Inside two joints of a robot the cable harness parts, so that a belt can be changed. This plate holds the connectors.

Datum: the joint axis, x toward the motor.
- Two M4 spacer bolts end at (45, −37.5) and (−22, −28).
- An M10 hose union passes at (−9, −46), with 12 mm hexagons.
- Up to three snap-in housings are centred at (19, −38), (6.5, −38) and (−8, −29.5). Bodies: 9.1 × 27.1, 7.2 × 30.2 and 11.8 × 11.8, the second size along y. At each y end a sprung ear 4 wide adds 1.6. A catch 2.4 wide stands out 1.2 on the +x side.
- The ears lock behind 2 mm of panel.

The motor fills x over 30 between y ±30. A cable bracket fills y ±12. The casting wall is 66 or more from the axis. Plugs are pushed and pulled by hand. Two per robot, 2,400 a year.

The housings set the thickness: their ears lock behind 2 mm. At that thickness I want steel, because hands push and pull on narrow webs. S235 is laser cut, which gives the stepped windows without a punch tool, and then zinc plated.

Each window follows its housing with 0.15 mm of play a side. It has a slot for each ear and a notch on one side only for the catch, so a housing cannot go in the wrong way round.

The outline wraps round the openings and leaves at least 2.3 mm of metal at the edge. It steps back to x = 27 beside the motor, 3 mm clear. A tongue below the motor reaches the far spacer bolt and passes the motor by 2.5 mm. Toward the bracket the edge stops at y = −18.5, which leaves 6.5 mm.

Bolt holes are 4.5 mm and the union's hole is 10.3. Corners are rounded by 2 to 3 mm to spare the wires.

The model, in build123d:

```python
"""Main plug plate."""

import math
from typing import NamedTuple
from build123d import *

class Housing(NamedTuple):
    """The shrouded half of a connector, with panel ears: the mating plug's section, and how far its back stands off the plate."""

    kind: str
    width: float
    length: float
    back: float


def polar(radius, angle, centre=(0, 0)):
    return centre[0] + radius * math.cos(math.radians(angle)), centre[1] + radius * math.sin(math.radians(angle))


CLEAR = {3: 3.4, 4: 4.5, 5: 5.5, 6: 6.6}
PLUG_PLATE = 2
MAIN_STANDOFFS, MAIN_UNION = [(45, -37.5), (-22, -28)], (-9, -46)
MAIN_PLUGS = {"power": ("Power housing", (19, -38)), "signals": ("Signal housing", (6.5, -38))}
PLATE_PLUGS = {
    "J1": {"shoulder": ("Shoulder housing", (-8, -29.5)), **MAIN_PLUGS},
    "J2": MAIN_PLUGS,
    "J4": {"power": ("Wrist power housing", (-84.5, 27)), "signals": ("Wrist signal housing", (-97, 31))},
}
HOUSINGS = {  # their cavities take the plugs of these series; the contacts and their cells are not drawn
    "Shoulder housing": Housing("Mini-Fit 2x2", 9.6, 9.6, 12),
    "Power housing": Housing("Micro-Fit 2x8", 6.9, 24.9, 7),
    "Signal housing": Housing("DF11 2x13", 5, 28, 4),
    "Wrist power housing": Housing("Micro-Fit 2x4", 6.9, 12.9, 7),
    "Wrist signal housing": Housing("DF11 2x10", 5, 22, 4),
}
SHROUD_WALL = 1.1
WINDOW_PLAY = 0.15
EAR_WIDTH = 4
EAR_GAP = 0.8
EAR_THICK = 0.8
CATCH = (2.4, 1.2)  # width and height of the ramp that the plug's latch hooks over


def hull(circles, inset=0):
    """The outline round circles (u, v, radius), listed anticlockwise."""
    circles = [(u, v, r - inset) for u, v, r in circles]
    if len(circles) == 1:
        return Face(Wire.make_circle(circles[0][2], Plane((*circles[0][:2], 0))))
    pairs = list(zip(circles, circles[1:] + circles[:1]))
    ways = [math.degrees(math.atan2(b[1] - a[1], b[0] - a[0]) - math.acos((a[2] - b[2]) / math.dist(a[:2], b[:2]))) for a, b in pairs]
    edges = []
    for (a, b), before, way in zip(pairs, ways[-1:] + ways, ways):
        edges.append(Edge.make_three_point_arc(*(polar(a[2], before + (way - before) % 360 * f, a) for f in (0, 0.5, 1))))
        edges.append(Edge.make_line(polar(a[2], way, a), polar(b[2], way, b)))
    return Face(Wire(edges))


def outline(points):
    """A polygon; a third number rounds that corner."""
    face = Face(Wire.make_polygon([p[:2] for p in points]))
    for u, v, *radius in points:
        if radius:
            face = face.fillet_2d(radius[0], [face.vertices().sort_by_distance((u, v, 0))[0]])
    return face


class Plate(NamedTuple):
    """A flat piece: its outline, the openings in it, and its tapped holes by size."""

    thick: float
    edge: Face
    openings: list = ()
    threads: dict = {}


def discs(d, points=((0, 0),)):
    return [hull([(*p, d / 2)]) for p in points]


def plug_window(housing, at):
    """The panel cut-out of a housing: its shroud, a slot for each ear, and a notch that lets the catch through one way round."""
    x, y = (size / 2 + SHROUD_WALL for size in (housing.width, housing.length))
    notch, ear = (x + CATCH[1], CATCH[0] / 2), (EAR_WIDTH / 2, y + EAR_GAP + EAR_THICK)
    side = [(u + WINDOW_PLAY, v + WINDOW_PLAY) for u, v in (notch, (x, notch[1]), (x, y), (ear[0], y), ear)]
    half = side + [(-u, v) for u, v in side[:1:-1]]
    return Pos(at) * outline(half + [(u, -v) for u, v in half[::-1]])


def plug_plate(edge, standoffs, union, plugs):
    windows = [plug_window(HOUSINGS[name], at) for name, at in plugs.values()]
    return Plate(PLUG_PLATE, edge, discs(CLEAR[4], standoffs) + discs(10.3, [union]) + windows)


def main_plug_plate():
    edge = outline([(50, -32.5, 3), (27, -32.5, 2), (27, -18.5, 3), (-27, -18.5, 3), (-27, -36, 3), (-16, -57.5, 3), (24, -57, 3), (50, -43, 3)])
    return plug_plate(edge, MAIN_STANDOFFS, MAIN_UNION, PLATE_PLUGS["J1"])


plate = main_plug_plate()

with BuildPart() as part:
    with BuildSketch():
        add(plate.edge)
        for opening in plate.openings:
            add(opening, mode=Mode.SUBTRACT)
    extrude(amount=plate.thick)
    for size, points in plate.threads.items():
        with Locations(points):
            Hole(size / 2)

result = part.part
```
